Please design the cylindrical body of an upright compressed air tank. It works at 11 bar, is water tested at 16.5 bar without yielding, and stays damp inside, so allow 1 mm for rust.

A dished head closes each end. The heads are 450 mm outside and must lie flush with the body; their lips will be made to suit your bore. Each head adds 14.5 litres, and the tank must hold at least 180.

Threaded sockets locate in the wall by round spigots. Heights are from the body's lower end, angles from the right-hand side, anticlockwise from above:
- 30 mm spigots: 0 degrees at 319.55 and 901.55 mm, and 180 degrees at 319.55 mm.
- 15 mm spigot: 270 degrees (the front) at 901.55 mm.

Keep the length under 1,300 mm. We need 3,000 a year.

Pressure sets the wall. With 2 mm of P265GH left after rusting, the 16.5 bar test gives 1.65 x 223 / 2 = 184 MPa, below the 265 MPa yield. At 11 bar that wall carries 1.1 x 223 / 2 = 123 MPa, just what the rules for simple pressure vessels allow this steel, 0.3 x 410 = 123 MPa. Plain S235 is allowed only 0.3 x 360 = 108 MPa and would need a thicker wall. Adding the rust allowance makes 3 mm, and new steel then works at 82 MPa.

The outside diameter is 450 mm to lie flush with the heads, which leaves a 444 mm bore. At 1,123 mm long the body holds 174 litres, and 203 with both heads.

A single sheet, about 1,404 x 1,123 mm, is laser-cut, rolled and butt welded. The port holes are cut while it is flat, which saves drilling a curved wall. They are 0.6 mm larger than the spigots, 30.6 and 15.6 mm, so the sockets drop in without fitting. The seam goes at the back, 90 degrees from the nearest ports, to keep the welds apart.

CAD program (build123d, mm):

```python
"""Shell."""

from collections import namedtuple
from math import acos, asin, cos, degrees, radians, sin, sqrt
from build123d import *

PipeThread = namedtuple("PipeThread", "d pitch")
G1_8 = PipeThread(9.73, 0.907)
G3_4 = PipeThread(26.44, 1.814)
RADIUS = 225
WALL = 3  # 2 for the pressure and 1 against rust
CLEARANCE = 134  # floor to the lower crown
SHELL_LENGTH = 1123
LOW_PORT_Z = 588
HIGH_PORT_Z = 1170
SPIGOT_PLAY = 0.6  # of each socket in its hole
HEAD_WALL = 4  # thicker than the shell, since drawing thins it and the legs bear on it
CROWN_R = 400
KNUCKLE_R = 80
SKIRT = 10  # knuckle to the girth weld
STEP_R = 12  # in the middle of the wall
LIP_PLAY = 0.3
STEP_ANGLE = degrees(acos(1 - (WALL + LIP_PLAY) / 2 / STEP_R))
GROOVE = 2 * STEP_R * sin(radians(STEP_ANGLE)) - sqrt(LIP_PLAY * (2 * STEP_R - HEAD_WALL - LIP_PLAY))
KNUCKLE_ANGLE = degrees(asin((RADIUS - KNUCKLE_R) / (CROWN_R - KNUCKLE_R)))
DISH = CROWN_R - (CROWN_R - KNUCKLE_R) * cos(radians(KNUCKLE_ANGLE))
HEAD_HEIGHT = GROOVE + SKIRT + DISH
SHELL_Z = CLEARANCE + HEAD_HEIGHT
Socket = namedtuple("Socket", "d height spigot_d spigot thread")
SIDE_SOCKET = Socket(d=33, height=15, spigot_d=30, spigot=WALL, thread=G3_4)  # as wide as the seat of a G3/4 port
GAUGE_SOCKET = Socket(d=18, height=14, spigot_d=15, spigot=WALL, thread=G1_8)
SHELL_PORTS = [(0, HIGH_PORT_Z, SIDE_SOCKET), (0, LOW_PORT_Z, SIDE_SOCKET), (180, LOW_PORT_Z, SIDE_SOCKET), (270, HIGH_PORT_Z, GAUGE_SOCKET)]


def port(angle, z, out=0):
    """A place on the shell, z pointing outward and y up."""
    return Rot(0, 0, angle) * Plane.YZ.location * Pos(0, z, RADIUS + out)


# The lengthwise butt weld lies at the back
with BuildPart() as shell:
    with BuildSketch():
        Circle(RADIUS)
        Circle(RADIUS - WALL, mode=Mode.SUBTRACT)
    extrude(amount=SHELL_LENGTH)
    for angle, z, socket in SHELL_PORTS:
        with Locations(port(angle, z - SHELL_Z)):
            Cylinder((socket.spigot_d + SPIGOT_PLAY) / 2, 4 * WALL, mode=Mode.SUBTRACT)

result = shell.part
```
